Turned by hand at up to 5 N m, this part pushes a cable clamp into the neck of an outdoor plug. A soft skin is moulded round it later and must not slip.

Datum: the face on which the clamp's base rests; forward is toward the plug.
- Neck: outside thread 45 x 3. When fully home its end is 10 mm forward, and a shoulder 60 mm across stands 29.5 mm forward.
- Clamp base: radius 17.4 mm, 4 mm thick. Two sprung noses on it reach radius 20.6 mm, each 10° wide and 0.8 mm high, and must hold the nut against loosening.
- Clamp keys: 28.5 mm long; they must enter the neck before the thread does.
- Cable: up to 18 mm, bent sideways as it leaves at the back.
- Thrust on the datum face: about 600 N, estimated.

Make 100,000 a year.

The nut is a cup with a hole for the cable. PA6 is tough and takes a moulded thread; the thread ring unscrews while the core holds the part by its ratchet.

The floor is 3 mm thick with a 20 mm hole, rounded by 2.5 mm at the back so that a bent cable doesn't kink on an edge. Above the floor, 36 teeth, 0.8 mm deep, match the 10° noses and draw straight off the core.

The thread ends 28 mm above the floor. The 28.5 mm keys therefore enter first, and the shoulder stays 1.5 mm clear. With no cable in, a step at 10 mm meets the neck's end and stops the nut.

Outside, the wall tapers from 51 mm across at the front to 44 mm at the back. Six ribs, growing to 1.2 mm high, key the skin: at 5 N m each takes about 33 N.

The part in FreeCAD (millimetres):

```python
"""Gland nut. z = 0 is its back end, the clamp's base rests at z = 3, and forward is +z."""

from math import cos, radians, sin, tan
import FreeCAD as App
import Part
from FreeCAD import Vector

NUT_TOP = 31
EDGE = 0.3
WALL = 3
DRAFT = 0.6
LEAD = 0.6
SLOPE = tan(radians(DRAFT))
NECK_END = 13
NECK_R = 22.5
NUT_CORE, MOUTH_R, RIB_H = [(22, 0), (24.5, NECK_END), (25.5, NUT_TOP)], 10, 1.2
RATCHET_R, RATCHET_DEPTH, RATCHET_TEETH = 20.7, 0.8, 36
VEES = 6


def polar(r, angle, z=0):
    return Vector(r * cos(radians(angle)), r * sin(radians(angle)), z)


def turned(points):
    """A profile of (r, z) revolved about the upright axis."""
    profile = Part.makePolygon([Vector(r, 0, z) for r, z in points + points[:1]])
    return Part.Face(profile).revolve(Vector(0, 0, 0), Vector(0, 0, 1), 360)


def nut_body():
    """The outside of the hard nut, with ribs that key the soft grip"""
    body = turned([(0, 0), *NUT_CORE, (0, NUT_TOP)])
    sections = []
    for (r, z), height, width in zip(NUT_CORE[1:], (EDGE, RIB_H), (1.5, 2.2)):
        sections.append(Part.makePolygon([
            Vector(r - height, -width / 2, z),
            Vector(r + height, -width / 2, z),
            Vector(r + height, width / 2, z),
            Vector(r - height, width / 2, z),
            Vector(r - height, -width / 2, z),
        ]))
    rib = Part.makeLoft(sections, True, True)
    ribs = [rib.rotated(Vector(0, 0, 0), Vector(0, 0, 1), angle) for angle in range(0, 360, 360 // VEES)]
    return body.multiFuse(ribs).removeSplitter()


nut = nut_body()

# Thread, a step that meets the neck, a floor that pushes the clamp, and a rounded mouth against kinking
nut = nut.cut(turned([(0, 0), (MOUTH_R, 0), (MOUTH_R, NECK_END - 2), (RATCHET_R - 1, NECK_END - 2), (RATCHET_R + EDGE, NECK_END),
                      (NECK_R, NECK_END), (NECK_R, NUT_TOP - LEAD), (NECK_R + LEAD, NUT_TOP), (0, NUT_TOP)]))
mouth = [e for e in nut.Edges
         if abs(e.CenterOfMass.z) < 1e-4 and isinstance(e.Curve, Part.Circle) and abs(e.Curve.Radius - MOUTH_R) < 1e-4]
nut = nut.makeFillet(2.5, mouth)

# Ratchet for the clamp's sprung noses
sections = []
for z, r in ((WALL, RATCHET_R), (NECK_END, RATCHET_R + NECK_END * SLOPE)):
    points = [polar(r - k % 2 * RATCHET_DEPTH, k * 180 / RATCHET_TEETH, z) for k in range(2 * RATCHET_TEETH)]
    sections.append(Part.makePolygon(points + points[:1]))
nut = nut.cut(Part.makeLoft(sections, True, True))

result = nut.removeSplitter()
Part.show(result)
```
